A leg trainer is driven by a linear actuator, and this part ties the actuator's rear eye to the frame. Measured from the eye's pin axis, the eye has a slot 6.2 mm wide that ends 12 mm ahead of the axis, and its round back reaches 14 mm behind it. The pin is a 10 mm shoulder screw, and the actuator swings on it by up to 6 degrees off the line described next. Behind the eye, in line with the thrust, a sleeve is welded through the frame's cross beam: 10.5 mm bore, 29 mm long, its front face 32.5 mm behind the pin axis. The part carries 2,500 N, pushing or pulling. At assembly the pin must be movable by about 3 mm either way along the thrust line and then stay put, because this sets where the leg is straight. It works indoors in a closed base; 1,500 a year.

The part has to be a thin tongue at one end and adjustable at the other, so I turn it from 20 mm bright C45 bar and mill the tongue. An M10 thread passes the 10.5 mm sleeve, and a nut on each side of the sleeve sets and locks the position.

The tongue is 6 mm thick for the 6.2 mm slot and ends 10 mm ahead of the pin, 2 mm short of the slot's floor, so it can swing. Behind the eye a 3 mm collar starts at 16 mm, clear of the eye's 14 mm back.

The thread ends 77 mm behind the pin. That covers sleeve, both nuts and the adjustment. At 2,500 N the pin bears 2,500 / (10 × 6) = 42 MPa, and the thread, with a stress area of 58 mm², sees 43 MPa. Swung by 6 degrees, the actuator also pushes sideways with 260 N, 24 mm ahead of the front nut, which adds about 100 MPa in bending. The tongue's pin hole is reamed to H7 and greased, and the part is zinc plated.

The part in build123d (millimetres):

```python
"""Actuator anchor. A tongue for the 6.2 slot in the actuator's rear eye, on a thread; about the pin.

Its two nuts set the straight end of the range, at which the actuator is closed. The tongue's pin hole is reamed H7 and greased."""

from build123d import *

PIVOT_D = 10
ANCHOR_D = 20
ANCHOR_THREAD = 10
ANCHOR_COLLAR = (16, 19)
ANCHOR_L = 77
TONGUE = 6
LOW = (Align.CENTER, Align.CENTER, Align.MIN)
HIGH = (Align.CENTER, Align.CENTER, Align.MAX)
SIDES = (-1, 1)

with BuildPart() as anchor:
    with Locations((0, 0, ANCHOR_D / 2)):
        Cylinder(ANCHOR_D / 2, ANCHOR_D / 2 + ANCHOR_COLLAR[1], align=HIGH)
    Cylinder(ANCHOR_THREAD / 2, ANCHOR_L, align=HIGH)
    chamfer([anchor.edges().sort_by(Axis.Z)[k] for k in (0, -1)], 1)
    with Locations(*[(0, s * (TONGUE + ANCHOR_D) / 2, -ANCHOR_COLLAR[0]) for s in SIDES]):
        Box(ANCHOR_D, ANCHOR_D, 2 * ANCHOR_D, align=LOW, mode=Mode.SUBTRACT)
    Cylinder(PIVOT_D / 2, TONGUE, rotation=(90, 0, 0), mode=Mode.SUBTRACT)

result = anchor.part
```
